Design the fitting that joins a robot's upper-arm tube to a joint. Measure z from the fitting's shoulder toward the tube. On the joint's side the port is 114.8 mm across and ends in a face at z = -5.2 mm with 18 grooves, 1.6 mm deep with flanks at 30° to that face and 6 mm wide at z = -6 mm, the one at +x 8 mm; a 2.5 mm pin stands 3.5 mm out of that face at radius 40.8 mm, 10° from +x. A clamp with 30° flanks draws the seam together between z = -12 and 0, on collars 92 mm across with 87 mm necks; its flanks meet the collars' rims at z = -8 and -4 mm. The aluminium tube is 84 mm outside and starts at z = 22 mm. It is bored to 79 mm for 26 mm, and has a slot for a 4 mm cross pin at z = 34.5 mm, opposite +x. Bending and twist reach 150 N m, and a 7 mm bundle of wires passes through. Yearly need: 6,000.

The fitting must come down from a 114.8 mm joint to an 84 mm tube in 22 mm, with a toothed collar at one end and a plug at the other. All of that is round, so it is turned from thick 6061-T6 tube; only the ridges and their key notch are milled. Anodising finishes it.

The plug is 78.9 mm across and 25 mm long, which leaves a glue gap of 0.04 mm on the radius. A twist of 150 N m puts 150,000 / (39.5 × 6,200) = 0.6 MPa of shear on the bond.

Glue alone would let the ridges set at any angle to the tube, so a reamed hole takes the cross pin. The shoulder at z = 22 mm sets the depth.

Ridges 1.6 mm high carry the joint's torque, and a 3 mm notch clears the key pin. The bore, 72 mm in the plug, leaves ample room for the wires.

CAD program (build123d, mm):

```python
"""Upper tube end."""

import math
from functools import cache
from types import SimpleNamespace as Sizes
from build123d import *

UPPER_ARM = 425
FLANK = math.tan(math.radians(30))  # teeth and clamp flanks
COUPLING = Sizes(band=12, grip=1.15, tip_r=46, neck_r=43.5, tip=2, root=1.5, pass_r=38.5, ring_r=41, teeth=18, tooth_h=1.6, tooth_w=6, key_w=8, air=0.2)
KEY_PIN = Sizes(d=2.5, length=8, out=3.5, r=40.8, angle=10, notch=3)  # turned any other way, a clamped seam stands too far open for its clamp
WRIST_SEAM = Sizes(band=8, grip=0.75, land_r=36.2, collar_r=34.5, seat_r=34.2, bore_r=31.5, pass_r=28.5, screw=3, screws=8, at=4.3, sunk=(0, 135, 225), o_ring=61)
LARGE = Sizes(
    name="Large", r=58, wall=3.5, port_z=63.5, port=62.3, seam=COUPLING, rim=35, slope=26, blend=3.5,
    lugs={45: 16, 135: 35, 225: 35, 315: 16},  # angle: length of the lid screw
    crown=64.5, crown_slope=8, crown_r=34, lid_pads=(),
    gear_r=55, gear_z=5, spline_r=42.5, spline_w=10, teeth_r=32, race_r=44.5, race_z=15, race_w=21, brim=3, front_t=4,  # size 25 gear
    screw=4, screws=12, gear_pcd=102, gear_screw=35, output_pcd=74, output_screw=25, shoulder_t=7,
    floor_z=-1, recess_r=41, seal_r=45, seal_z=2, seal_w=6, hub_r=25, lip_seal=(29, 38, 4), register_over=(0.002, 0.027),
    stator_r=42.5, gap_r=31.5, stack=13, winding=5.5, stack_rim=2.2, rotor_r=25.5, lead_r=36.5, lead_d=7,
    bearing=(30, 42, 7), tube_bearing=(20, 27, 4), cam_r=14, shaft_bore_r=12, tube_bore_r=8, preload=(0.45, 6),
    star_r=31, star_root_r=23, star_arm=7, pin_r=29.5, clutch_r=18.5, clutch_pack=0.9, clutch_flat=0.6,
    solenoid=Sizes(d=14, length=22, nose=10, pitch=1, pin=6, core=8, ohms=48), motor_ring_r=19, motor_track_r=17, output_ring_r=18, output_track_r=16,
    post_r=37, post_d=8, post_rise=2, plate_r=43, rib=6, gate=7, bundle=7, board_r=44, board_flat=42, pad=(16, 15), pad_r=28.5,
    bus=["+48V", "+48V", "GND", "GND", "BUS_A", "BUS_B"], fuse=4, plugs=("VH", "VH", "VH", "PH"),
    sockets=[(22.5, 20.5, 0), (10.5, -28, 0), (-28.5, 19.5, 0), (-26, -25, 0)])  # side port, hollow shaft, motor, brake: x, y, turn
SMALL = Sizes(
    name="Wrist", r=38, wall=3, port_z=47, port=44.7, seam=WRIST_SEAM, rim=25, slope=23, blend=4,
    lugs={60: 25, 180: 35, 300: 25},
    crown=60, crown_slope=1.5, crown_r=18, lid_pads=(150,),
    gear_r=35, gear_z=2, spline_r=25, spline_w=6, teeth_r=18.2, race_r=27, race_z=9, race_w=13.5, brim=2.5, front_t=3,  # size 14 gear
    screw=3, screws=8, gear_pcd=64, gear_screw=25, output_pcd=44, output_screw=16, shoulder_t=6,
    floor_z=-2, recess_r=25.5, seal_r=28, seal_z=1, seal_w=4, hub_r=16, lip_seal=(19, 27, 4), register_over=(0.001, 0.023),
    stator_r=25, gap_r=17.5, stack=14, winding=4, stack_rim=1.6, rotor_r=13, lead_r=21.8, lead_d=4,
    bearing=(20, 27, 4), tube_bearing=(12, 18, 4), cam_r=9, shaft_bore_r=7.5, tube_bore_r=4, preload=(0.3, 4),
    star_r=19, star_root_r=15, star_arm=5, pin_r=18, clutch_r=11.5, clutch_pack=0.6, clutch_flat=0.3,
    solenoid=Sizes(d=8, length=20, nose=6, pitch=0.5, pin=4, core=5, ohms=96), motor_ring_r=12.5, motor_track_r=11, output_ring_r=13, output_track_r=11,
    post_r=22.6, post_d=6, post_rise=0, plate_r=24.8, rib=0, gate=4, bundle=4, board_r=33.5, board_flat=27, pad=(9, 12), pad_r=18.5,
    bus=["+48V", "GND", "BUS_A", "BUS_B"], fuse=1, plugs=("Nano-Fit", "Nano-Fit", "XH", "PH"),
    sockets=[(15, 15, 270), (21.5, -0.5, 180), (-18, 17, 0), (3, -27, 0)])
LIP = 1.5
WEB_T = 5
SPRING_T = 1
STAR_T = 2
PLATE_T = 2.5
PAD_T = 3
BOARD_T = 1.6
RING_LAND = 2
CLUTCH = Sizes(washer=0.5, plate=0.5, lining=0.5, spring=2, play=0.05, ring=0.6, ring_w=1.6, groove=0.7, groove_deep=0.4)
ENCODER = Sizes(motor_t=4, motor_gap=2, output_t=2, output_gap=2.6, hub=5, hub_wall=3.5, screw=3)  # reflecting code rings; the gaps are to the board
for j in (LARGE, SMALL):  # the stack along the axis
    j.brim_z = j.race_z + j.race_w
    j.front_z = j.brim_z + j.brim
    j.shoulder_z = j.front_z + j.front_t
    j.stack_z = j.shoulder_z + j.winding + 1.5
    j.web_z = j.stack_z + j.stack + j.winding + 1
    j.web_top = j.web_z + WEB_T
    j.spring_z = j.web_z + j.bearing[2]
    j.boss_top = j.spring_z + SPRING_T + LIP
    j.clutch_z = j.spring_z + CLUTCH.washer + CLUTCH.spring
    j.star_z = j.clutch_z + CLUTCH.plate + CLUTCH.lining
    j.clip_z = j.star_z + STAR_T + CLUTCH.lining + CLUTCH.plate
    j.bearing_z = j.shoulder_z - j.bearing[2]
    j.input_seal_z = j.bearing_z - RING_LAND - 0.5
    j.grooves_z = (j.bearing_z - CLUTCH.groove / 2, j.clip_z + CLUTCH.ring - CLUTCH.groove / 2)
    j.post_z = j.web_top + j.post_rise
    j.plate_z = j.clip_z + 1.5
    j.board_z = j.plate_z + PLATE_T + PAD_T
    j.shaft_top = j.board_z - ENCODER.motor_gap
    j.output_ring_z = j.board_z + BOARD_T + ENCODER.output_gap
    j.tube_top = j.output_ring_z + ENCODER.output_t + ENCODER.hub
    j.lug_r = j.r - 7.5
PORT_UNDER = 0.6
GLUE = 0.04
UPPER = Sizes(r=42, wall=3, collar=4, flare=22, plug=25)
UPPER.length = UPPER_ARM - 2 * (LARGE.port + COUPLING.band + UPPER.flare)
BOND = Sizes(bored=0.5, pin=4, pin_length=6, pin_slot=5)  # each plug is bonded in a bored seat; its shoulder sets its depth, and a cross pin in a slot of the tube its angle
DOWN = (Align.CENTER, Align.CENTER, Align.MAX)
CUT = Mode.SUBTRACT


def polar(r, angle, z=0):
    return (r * math.cos(math.radians(angle)), r * math.sin(math.radians(angle)), z)


def radial(r, angle, z):
    """A place on a round face, with its z pointing outward."""
    return Rot(0, 0, angle) * Pos(r, 0, z) * Rot(0, 90, 0)


def outline(points, plane=Plane.XZ):
    """A closed sketch. A third number chamfers that corner; a negative one rounds it."""
    with BuildSketch(plane) as sketch:
        Polygon(*[p[:2] for p in points], align=None)
        for x, y, size in (p for p in points if len(p) == 3):
            corner = sketch.vertices().sort_by_distance((x, y, 0))[0]
            if size > 0:
                chamfer(corner, size)
            else:
                fillet(corner, -size)
    return sketch.sketch


def turned(points):
    with BuildPart() as piece:
        revolve(outline(points), Axis.Z)
    return piece.part


def ring(bore_r, r, z0, z1):
    return turned([(bore_r, z0), (r, z0), (r, z1), (bore_r, z1)])


def holes(places, d, depth):
    """Holes that go down from each place."""
    with Locations(*places):
        Cylinder(d / 2, depth, align=DOWN, mode=CUT)


def coupling_neck(way):
    """Neck and 30 degree flank of a clamped flange, outward from its shoulder."""
    c = COUPLING
    tip = c.band / 2 - c.tip
    return [(c.neck_r, 0, -c.root), (c.neck_r, way * (tip - (c.tip_r - c.neck_r) * FLANK), -c.root), (c.tip_r, way * tip)]


GROOVED_FACE = (COUPLING.band + COUPLING.tooth_h) / 2
RIDGE_TIP, RIDGE_ROOT = COUPLING.air - GROOVED_FACE, COUPLING.air + COUPLING.tooth_h - GROOVED_FACE


def face_teeth(middle, low, high):
    """The ring of V teeth between two levels, narrow end down; the first is the wider key."""
    c = COUPLING
    with BuildPart() as teeth:
        for k in range(c.teeth):
            narrow, wide = ((c.tooth_w if k else c.key_w) / 2 + (z - middle) / FLANK for z in (low, high))
            plane = Plane.YZ.rotated((0, 0, 360 * k / c.teeth)).offset(c.pass_r - 2)
            extrude(outline([(-narrow, low), (narrow, low), (wide, high), (-wide, high)], plane), c.tip_r - c.pass_r + 3, dir=plane.z_dir)
    return teeth.part


@cache
def coupling_ridges():
    with BuildPart() as ridges:
        add(face_teeth(-COUPLING.band / 2, RIDGE_TIP, RIDGE_ROOT))
        add(ring(COUPLING.ring_r, COUPLING.tip_r, RIDGE_TIP - 1, RIDGE_ROOT + 1), mode=Mode.INTERSECT)
    return ridges.part


def key_pin(z):
    return polar(KEY_PIN.r, KEY_PIN.angle, z)


def add_ridged_face():
    add(coupling_ridges())
    holes([key_pin(RIDGE_ROOT + KEY_PIN.out)], KEY_PIN.notch, KEY_PIN.out + COUPLING.tooth_h)


def tube_seat(t):
    return t.r - t.wall + BOND.bored


def plug_pin(t, shoulder, angle=180):
    """Where the cross pin of a plug that starts at this shoulder stands, flush with the tube."""
    return radial(t.r, angle, shoulder + t.plug / 2)


def flare(t, r):
    """From a seam's shoulder of radius r down to the tube t, and on into it as a bonded plug."""
    plug = tube_seat(t) - GLUE
    return [(r, 0), (r, t.collar, -3), (t.r, t.flare - 4, -6), (t.r, t.flare), (plug, t.flare), (plug, t.flare + t.plug, 0.8), (t.r - 2 * t.wall, t.flare + t.plug, 0.8)]


def tube_end_profile(face):
    c = COUPLING
    return [(c.ring_r, face), (c.tip_r, face), *coupling_neck(-1)[::-1], *flare(UPPER, LARGE.r - PORT_UNDER), (UPPER.r - 2 * UPPER.wall, UPPER.flare - 2), (c.ring_r, UPPER.flare / 2)]


LARGE.rated, LARGE.peak, SMALL.rated, SMALL.peak = 67, 150, 7.8, 28  # N m: the gears' ratings at 2000 rpm, and the joints' limits. Motor and gear bear 106 (wrists 11) on average.
LARGE.port_arch, SMALL.port_arch = [(24, 20, 114), (36, 13, 119), (49, 4, 108)], [(16, 14, 92), (25, 9, 95), (32, 2, 85)]
LARGE.shaft_arch, SMALL.shaft_arch = [(10, -26, 115), (5, -13, 121), (0, -1, 116)], [(20, 0, 95), (11, 0, 101), (1, 0, 96)]
LARGE.port_way, SMALL.port_way = [(53, 0, 78), (58, 0, 68), (70, 0, LARGE.port_z)], [(36, 0, 58), (40, 0, 50), (49, 0, SMALL.port_z)]
LARGE.port_loop = [(52, -4, 78), (54, -18, 66), (62, -20, 50), (63, -2, 41), (61, 17, 50), (56, 17, 64), (59, 4, 65), (71, 0, LARGE.port_z)]
SMALL.port_loop = [(35, -2, 61), (34, -12, 52), (41, -16, 39), (44, -2, 32), (43, 13, 38), (39, 14, 49), (41, 4, 49), (49, 0, SMALL.port_z)]
LARGE.motor_way, SMALL.motor_way = [(-12, 33, 108), (-19, 26, 116)], [(-7, 20, 84), (-12, 19, 91)]
LARGE.brake_way, SMALL.brake_way = [(-15, -26, 115), (-23, -25, 113), (-26, -25, 105)], [(-6, -18, 93), (1, -25, 92), (3, -27, 85)]
LARGE.phase, SMALL.phase = ("AWG18", 7.5), ("AWG22", 1.3)
LARGE.leads, SMALL.leads = (45, 32), (34, 32)  # free lengths of the motor's and the brake's leads
LARGE.arches, SMALL.arches = (65, 48), (50, 42)  # and of the bus wires from their plugs to their cable ties

with BuildPart() as end:
    revolve(outline(tube_end_profile(RIDGE_ROOT)), Axis.Z)
    add_ridged_face()
    holes([plug_pin(UPPER, UPPER.flare)], BOND.pin - 0.02, BOND.pin_length + 1)

result = end.part
```
